Between the two frame plates of a small helicopter, the front support of the tail boom must also stop the plates from racking sideways under the rotor's side force. With the boom's axis as datum, the boom is a 25 mm tube with a 0.8 mm wall, the plates' inner faces are 40 mm to each side, and their M3 clearance holes lie 40 and 12 mm below and 22 mm above; a separate cap closes over the boom with M3 screws 17 mm to each side. The tail rotor's thrust puts up to 460 N sideways on this support, a gear's rim turns 8.4 mm ahead of the screws' plane, and 60 pieces are made yearly.

A plain bar would hold the boom but do little against racking. I therefore give the bar an upright post at each end, which makes an H. Each post is 12 mm wide and 70 mm tall, and its three M3 threads spread over 62 mm, so the frame plate can't simply pivot on it.

The crossbar carries the lower half of the boom's seat, with 6.5 mm of metal under the tube. Its top stops 0.5 mm below the boom's axis, so that the cap can pull down on the tube before the halves meet. M3 threads 17 mm out take the cap's screws. The bar also has two 7 mm through holes.

The piece is 10 mm thick, which leaves 3.4 mm to the gear. It is milled from 6061 in two set-ups, and the edge threads are tapped in a jig.

The model, in build123d:

```python
"""Boom bulkhead. The boom lies along z. The front saddle is a bulkhead, which carries the rotor's side force down past the main gear"""

import math
from build123d import *

X, Y, Z = Vector(1, 0, 0), Vector(0, 1, 0), Vector(0, 0, 1)
SIDES = (-1, 1)  # left, right
PITCH = {3: 0.5, 4: 0.7, 5: 0.8, 6: 1.0, 8: 1.25}
CLAMP_GAP = 0.5
FRAME_Y = 40
WEB_PAD = 12
BULKHEAD_ZS = (513, 541, 575)
BOOM_Z = 553
BOOM_D = 25
SADDLE_T = 10
SADDLE_ZS = (538, 547)
CAP_SCREW = 17


def sin(degrees):
    return math.sin(math.radians(degrees))


def tan(degrees):
    return math.tan(math.radians(degrees))


def outline(points):
    """A face through corners (x, y) or (x, y, radius)."""
    corners = []
    for k, point in enumerate(points):
        here, before, after = (Vector(*p[:2]) for p in (point, points[k - 1], points[(k + 1) % len(points)]))
        if len(point) == 2:
            corners.append([here])
            continue
        u, v = (before - here).normalized(), (after - here).normalized()
        half = u.get_angle(v) / 2
        reach = point[2] / tan(half)
        corners.append([here + u * reach, here + (u + v).normalized() * (point[2] / sin(half) - point[2]), here + v * reach])
    edges = [Edge.make_three_point_arc(*c) for c in corners if len(c) == 3]
    edges += [Edge.make_line(a[-1], b[0]) for a, b in zip(corners, corners[1:] + corners[:1]) if (a[-1] - b[0]).length > 1e-6]
    face = Face(Wire(edges))
    return face if face.normal_at().Z > 0 else -face


def pad(face, z0, z1, mode=Mode.ADD):
    extrude(Pos(0, 0, z0) * face, z1 - z0, dir=Z, mode=mode)


def boss(d, at, way, length, mode=Mode.ADD):
    add(Solid.make_cylinder(d / 2, length, Plane(Vector(at), z_dir=way)), mode=mode)


def hole(d, at, way, depth):
    boss(d, at, way, depth, Mode.SUBTRACT)


def tapped(size, at, way, depth):
    """A blind thread, drilled four pitches deeper."""
    hole(size, at, way, depth)
    hole(round(size - PITCH[size], 1), at, way, depth + 4 * PITCH[size])


bulkhead = True

low, post, screws = SADDLE_ZS[0] - BOOM_Z - 4, FRAME_Y - WEB_PAD, [z - BOOM_Z for z in (BULKHEAD_ZS if bulkhead else SADDLE_ZS)]
foot, head = screws[0] - 4, screws[-1] + 4
half = [(post, low, 4.2), (post, foot, 1), (FRAME_Y, foot), (FRAME_Y, head), (post, head, 1), (post, -CLAMP_GAP, 4.2)] if bulkhead else [(FRAME_Y, low), (FRAME_Y, -CLAMP_GAP)]
with BuildPart() as saddle:
    pad(outline(half + [(-p[0], *p[1:]) for p in half[::-1]]), -SADDLE_T / 2, SADDLE_T / 2)
    hole(BOOM_D, (0, 0, -SADDLE_T / 2), Z, SADDLE_T)
    for side in SIDES:
        hole(7, (side * 24.5, low / 2, -SADDLE_T / 2), Z, SADDLE_T)
        tapped(3, (side * CAP_SCREW, -CLAMP_GAP, 0), -Y, 8)
        for y in screws:
            tapped(3, (side * FRAME_Y, y, 0), X * -side, 8)

result = saddle.part
```
